Please design the little finger's end for a prosthetic hand: the part that touches what the wearer picks up. It should look like a slightly bent fingertip and not let smooth things slip. It presses with 5.4 N on its palm side, 35 mm from the finger's middle joint, and gets knocked daily.

Datum: the middle joint's pin; y to the back, z toward the end. It slides onto a peg that runs from z = 10 to 24. At its root the peg is 6.4 mm wide and reaches from y = -3.6 to 5; at its end it is 6 mm wide, from -3.1 to 2.8. A screw head, 3.2 mm wide and 1.3 mm high, sits on that end at y = -0.8. Two 2 mm countersunk screws cross the peg from the +x side, at y = -0.8, z = 13.5 and 18. The finger behind is 11.6 mm wide and reaches from y = -4.8 to 5.9 at z = 10.

Wearers lose or wear out few; 250 a year.

Grip and knocks both ask for a soft, tough skin, so the tip is TPU, solid beyond the peg. It is injection moulded, which gives a smooth surface and the pocket in one shot.

The pocket has exactly the peg's shape. Its taper lets the core draw out, and the soft wall closes on the peg without play. A recess 3.5 mm wide and 1.5 mm deep at its end clears the screw head. The two screw holes open on one side only, with countersunk seats 5.3 mm from the middle, so the heads lie about flush.

Outside, the tip starts 11.4 mm wide, just inside the finger behind it, and ends at z = 38.9. From about z = 20 it curves toward the palm, as a last joint slightly bent, so the pad meets the thumb and not the point. The pad is cut flat there, to give a small object a face to lie on. A step on the back marks the nail.

CAD program (CadQuery, mm):

```python
"""Little tip."""

import math
import cadquery as cq

CLAMP_Y = -0.8
FORK_Z = 10
TIP_SCREWS = [(-0.8, 13.5), (-0.8, 18)]
TIP_SEAT = 5.3
FINGERTIP_ROWS = [(FORK_Z, 5.7, -4.8, 5.9, 2.8), (16, 5.2, -4.6, 5.3, 2.8), (22, 5.1, -4.9, 4.4, 2.8), (27, 5.1, -5.8, 3.3, 2.6), (29, 4.7, -6.5, 1.6, 2.5),
                  (31, 4.6, -7.3, 0.3, 2.4), (35, 4.6, -9.2, -1.6, 2.4), (39, 4.4, -10.6, -3.6, 2.3), (41.3, 3.2, -10.2, -5.4, 2.1), (42.4, 1.2, -8.8, -7, 2)]
LITTLE_SHORTER = 3.5
PEG_ROWS = [(FORK_Z, 3.2, -3.6, 5), (14.5, 3.1, -3.5, 4.4), (24, 3, -3.1, 2.8)]  # the peg that the tip slides onto
PEG_END = PEG_ROWS[-1][0]


def strides(steps, count):
    """Equal strides along a run of steps, each as the step it falls in and the fraction of that step."""
    starts = [0]
    for step in steps:
        starts.append(starts[-1] + step)
    out = []
    for i in range(count + 1):
        s = starts[-1] * i / count
        k = max(j for j in range(len(steps)) if starts[j] <= s)
        out.append((k, (s - starts[k]) / steps[k]))
    return out


def even(rows, count):
    """Rows at even steps, on curves that pass through the given ones and never overshoot them."""
    steps = [math.hypot(b[0] - a[0], max(abs(v - u) for u, v in zip(a[1:4], b[1:4]))) for a, b in zip(rows, rows[1:])]
    rates = [[(v - u) / h for u, v in zip(a, b)] for a, b, h in zip(rows, rows[1:], steps)]
    slopes = [rates[0], *([2 * p * q / (p + q) if p * q > 0 else 0 for p, q in zip(a, b)] for a, b in zip(rates, rates[1:])), rates[-1]]
    out = []
    for k, t in strides(steps, count - 1):
        h = steps[k]
        out.append([(1 + 2 * t) * (1 - t) ** 2 * a + t * (1 - t) ** 2 * h * p + t * t * (3 - 2 * t) * b + t * t * (t - 1) * h * q
                    for a, b, p, q in zip(rows[k], rows[k + 1], slopes[k], slopes[k + 1])])
    return out


def oval(a, b, n, count):
    """Evenly spaced points around a superellipse, from +x."""
    def power(v):
        return math.copysign(abs(v) ** (2 / n), v) if abs(v) > 1e-9 else 0

    angles = [math.radians(k / 2) for k in range(721)]
    fine = [(a * power(math.cos(t)), b * power(math.sin(t))) for t in angles]
    steps = [math.hypot(q[0] - p[0], q[1] - p[1]) for p, q in zip(fine, fine[1:])]
    return [tuple(p + (q - p) * t for p, q in zip(fine[i], fine[i + 1])) for i, t in strides(steps, count)[:-1]]


def ring(z, half, y0, y1, n):
    """A smooth closed curve around one row of a digit."""
    points = [cq.Vector(x, y + (y0 + y1) / 2, z) for x, y in oval(half, (y1 - y0) / 2, n, 20)]
    return cq.Wire.assembleEdges([cq.Edge.makeSpline(points, periodic=True, parameters=list(range(21)))])


def peg_section(z, half, y0, y1):
    """A rectangle around one row of the peg, with its corners rounded to 1 mm."""
    return (
        cq.Workplane("XY", origin=(0, 0, z))
        .moveTo(1 - half, y0)
        .lineTo(half - 1, y0)
        .tangentArcPoint((1, 1))
        .lineTo(half, y1 - 1)
        .tangentArcPoint((-1, 1))
        .lineTo(1 - half, y1)
        .tangentArcPoint((-1, -1))
        .lineTo(-half, y0 + 1)
        .tangentArcPoint((1, -1))
        .close()
        .val()
    )


# A tip's outside: the last joint is a fixed bend, with a step for the nail and a flat pad.
rows = [(z - LITTLE_SHORTER * min(max(z - 16, 0) / 19, 1), *rest) for z, *rest in FINGERTIP_ROWS]
body = cq.Workplane(obj=cq.Solid.makeLoft([ring(*r) for r in even(rows, 22)]))
pad = (
    cq.Workplane("YZ", origin=(0, 0, -LITTLE_SHORTER))
    .polyline([(-9.6, 33), (-8.2, 44), (-15, 44), (-15, 33)])
    .close()
    .extrude(9, both=True)
)

# Takes the peg, and the head of the screw on its end.
peg_rows = [(FORK_Z - 1, *PEG_ROWS[0][1:])] + PEG_ROWS
peg = cq.Workplane(obj=cq.Solid.makeLoft([peg_section(*r) for r in peg_rows], ruled=True))
pocket = peg.union(cq.Workplane("XY", origin=(0, CLAMP_Y, PEG_END)).circle(1.75).extrude(1.5))

tip = (
    body.cut(pad)
    .cut(pocket)
    .copyWorkplane(cq.Workplane("YZ", origin=(TIP_SEAT + 1, 0, 0)))
    .pushPoints(TIP_SCREWS)
    .hole(4.2, 1)
    .copyWorkplane(cq.Workplane("YZ", origin=(TIP_SEAT, 0, 0)))
    .pushPoints(TIP_SCREWS)
    .cskHole(2.1, 4.2, 90, 3)
)

result = tip
```
